On hire, mains plugs work loose or get pulled out in mid-weld. This small cover goes over the plug at the rear of the arm's controller and keeps it in.

Measure from the inlet's centre on the outer face of a steel plate: x toward the plate's nearer side edge (to the left, seen from outside), y up, z outward. The inlet's flange reaches x ±16, y ±18, z 2.5. The plug body reaches x ±15, y ±12, z 23.5. Its cord boss, 12 mm across with its centre at z 9, points straight down to y -20.5.

The plate has M3 threads at (-11, 26.5) and (20, -26.5). Stay between x -29 and 31 and between y -35 and 35; above y 24 also keep x greater than -17, where a socket begins.

It is the outer guard of a 230 V, 12 A connection, so it must not feed a flame. Volume: 1,500 a year.

A mains guard must be insulating, tough and self-extinguishing. PC-ABS of grade V0 is all three, and it moulds into a closed box in one shot.

The box is 56 x 41 mm and 26 mm deep, with 2 mm walls. Its roof lies 24 mm above the plate, only 0.5 mm over the plug, so the plug cannot back out. At the plate the inside is 52 x 37 mm and clears the inlet's flange by about 0.4 mm above and below.

The cord boss leaves through a slot in the bottom wall. The slot is open at the rim, so the cover goes on over a plug that is already in place. It is 16 mm high and narrows from about 15 to 13 mm, round a boss 12 mm across.

Two ears, 2 mm thick with 3.4 mm holes, reach the threads above and below the box. The walls have 2° of draft.

The model, in FreeCAD:

```python
"""Inlet cover. From the inlet's centre on the plate's outer face, X points up (the brief's y), Y toward the plate's nearer side edge (the brief's x) and Z outward."""

import math
import FreeCAD as App
import Part
from FreeCAD import Vector

COVER_DRAFT = 2
CLEARANCE = {2: 2.4, 3: 3.4, 4: 4.5, 5: 5.5, 6: 6.6, 8: 9}
INLET = {"at": (48, 51.5), "cover": (56, 41, 26), "screws": [(37, 78), (68, 25)]}


def slope(degrees):
    return math.tan(math.radians(degrees))


def polar(r, degrees, about, z):
    return Vector(about[0] + r * math.cos(math.radians(degrees)), about[1] + r * math.sin(math.radians(degrees)), z)


def heading(a, b):
    return math.degrees(math.atan2(b[1] - a[1], b[0] - a[0]))


def outline(circles, grow=0, z=0):
    """Arcs (x, y, radius), anticlockwise, joined by their tangents."""
    arcs = [((x, y), r + grow) for x, y, r in circles]
    pairs = list(zip(arcs, arcs[1:] + arcs[:1]))
    normals = [heading(a, b) - math.degrees(math.acos((p - q) / math.dist(a, b))) for (a, p), (b, q) in pairs]
    edges = []
    for k, ((a, p), (b, q)) in enumerate(pairs):
        come, go = normals[k - 1], normals[k]
        turn = (go - come) % 360
        edges.append(Part.Arc(polar(p, come, a, z), polar(p, come + turn / 2, a, z), polar(p, go, a, z)).toShape())
        edges.append(Part.LineSegment(polar(p, go, a, z), polar(q, go, b, z)).toShape())
    return Part.Wire(edges)


def corners(x, y, r):
    return [(x[0] + r, y[0] + r, r), (x[1] - r, y[0] + r, r), (x[1] - r, y[1] - r, r), (x[0] + r, y[1] - r, r)]


def drafted(circles, high, grow=0):
    """An outline that has its size at the parting at 0, and narrows away from it."""
    return Part.makeLoft([outline(circles, grow - z * slope(COVER_DRAFT), z) for z in (0, high)], True, True)


def rounded_top(shape, high, radius):
    edges = [e for e in shape.Edges if all(abs(v.Z - high) < 1e-4 for v in e.Vertexes)]
    return shape.makeFillet(radius, edges)


(wide, high, deep), (x0, z0) = INLET["cover"], INLET["at"]
edge, skin = 3, 2
box = corners((-high / 2, high / 2), (-wide / 2, wide / 2), 5)
ears = [(z - z0, x - x0) for x, z in INLET["screws"]]

room = rounded_top(drafted(box, deep - skin, -skin), deep - skin, edge - skin)
shell = rounded_top(drafted(box, deep), deep, edge)
shell = shell.multiFuse([drafted([(u, v, 4.5), (u / 2, v, 4.5)], 2) for u, v in ears]).removeSplitter()
shell = shell.cut(room)

for u, v in ears:
    shell = shell.cut(Part.makeCylinder(CLEARANCE[3] / 2, 4, Vector(u, v, -1)))

# the mains cord leaves here
points = [(-7.5, -1), (7.5, -1), (6.5, 16), (-6.5, 16), (-7.5, -1)]
slot = Part.Face(Part.makePolygon([Vector(-high / 2 - 1, y, z) for y, z in points]))
shell = shell.cut(slot.extrude(Vector(5, 0, 0)))

result = shell.removeSplitter()
Part.show(result)
```
